We need the upright that carries the torso, arms and head of a reception robot above its wheeled chassis. Zero is the top face of a 100 mm square foot plate, on the upright's centre line. A waist plate sits on the upright's upper end at 640 mm. Both plates are welded on, as are a shelf at 215 mm and two electronics plates on the front and rear faces; all of these will be cut to suit your section. The foot plate has a 20 mm vent hole on the centre line. A fan leaves 28 mm behind the centre line, and cable grommets leave 30 mm to each side. The worst load is a 30 N sideways push on the head, 1,211 mm above zero. The upright's own bending may let the head move 2 mm at most. Indoors, 100 a year.

Stiffness decides this piece. I take 40 × 40 × 2 mm box tube in S235, sawn to 640 mm. Its second moment is about 70,000 mm⁴, so the head moves 30 × (1,211³ − 571³) / (3 × 210,000 × 70,000) = 1.1 mm. A 30 × 30 × 2 mm tube would let it move about 2.8 mm and miss the limit.

Stress is no issue: 36 N m at the foot over 3,500 mm³ is about 10 MPa.

A square section gives the electronics plates flat faces to be welded to, and a closed one resists twist when the robot turns on the spot. At 20 mm from the centre line to each face it clears the fan and the grommets. Mild steel welds easily to the plates, and the whole frame is powder-coated afterwards. The tube itself needs no holes: the one in the foot plate vents it for welding and coating.

The model, in FreeCAD:

```python
"""Column."""

import FreeCAD as App
import Part
from FreeCAD import Vector

DECK_Z = 170
DECK_T = 6
DECK_TOP = DECK_Z + DECK_T
COLUMN = 40
COLUMN_WALL = 2
COLUMN_R = 4
COLUMN_FOOT_T = 6
WAIST_PLATE_Z = 822


def rounded_bar(size, radius, height):
    """Square bar centred on the Z axis, with its upright edges rounded."""
    bar = Part.makeBox(size, size, height, Vector(-size / 2, -size / 2, 0))
    upright = [e for e in bar.Edges if abs(e.CenterOfMass.z - height / 2) < 1e-6]
    return bar.makeFillet(radius, upright)


height = WAIST_PLATE_Z - DECK_TOP - COLUMN_FOOT_T
outer = rounded_bar(COLUMN, COLUMN_R, height)
inner = rounded_bar(COLUMN - 2 * COLUMN_WALL, COLUMN_R - COLUMN_WALL, height)
column = outer.cut(inner)

result = column
Part.show(result)
```
